A granite base is levelled by screw supports, and the busiest of them carries 3.5 kN. Each one works in a 15 mm thick steel plate tapped M16, with an 8 mm high lock nut on top. Above it sits a loose steel cap with a blind bore, 14 mm wide and 8 mm deep, open downward. Measured from the plate's underside, the cap's lower face is at 41 mm and the floor of its bore at 49. There are 56 mm free below the plate. The fitter needs about 10 mm of adjustment upward and 2 mm downward, by spanner and under load, and the cap must not turn. We use 600 a year.

Between lock nut and cap there are 18 mm, and the spanner has to fit there. A hexagon 30 mm across flats and 10 mm high takes it, with 6 mm below. The thread ends 4 mm under the hexagon, which leaves 2 mm for lowering.

On top is a spigot of 13.8 mm diameter and 10 mm length. It is 2 mm longer than the bore is deep, so the load goes through its tip and the hexagon never rubs on the cap. The tip's 1.5 mm chamfer leaves a 10.8 mm flat, which carries 38 MPa and turns with little friction because it is small.

The M16 shank is 45 mm long. It reaches 16 mm below the plate, so the jack can rise 14 mm with the plate's thread still full. 3.5 kN makes about 24 MPa in the thread's core.

Hexagon bar of 11SMnPb30 gives the flats for nothing. The rest is turned and threaded, then zinc-plated.

The model, in CadQuery:

```python
"""Jack, spigot up. z = 0 is the hexagon's upper face, 39 mm above the plate's underside."""

import math

import cadquery as cq

JACK_M, JACK_FLATS, JACK_HEAD, JACK_STEM, JACK_CHAMFER, JACK_SPIGOT = 16, 30, 10, 45, 1.5, (13.8, 10)

jack = (
    cq.Workplane("XY")
    .polygon(6, JACK_FLATS / math.cos(math.pi / 6))
    .extrude(-JACK_HEAD)
    .faces("<Z")
    .workplane()
    .circle(JACK_M / 2)
    .extrude(JACK_STEM)
    .faces(">Z")
    .workplane()
    .circle(JACK_SPIGOT[0] / 2)
    .extrude(JACK_SPIGOT[1])
    .faces("<Z or >Z")
    .edges()
    .chamfer(JACK_CHAMFER)
)

result = jack
```
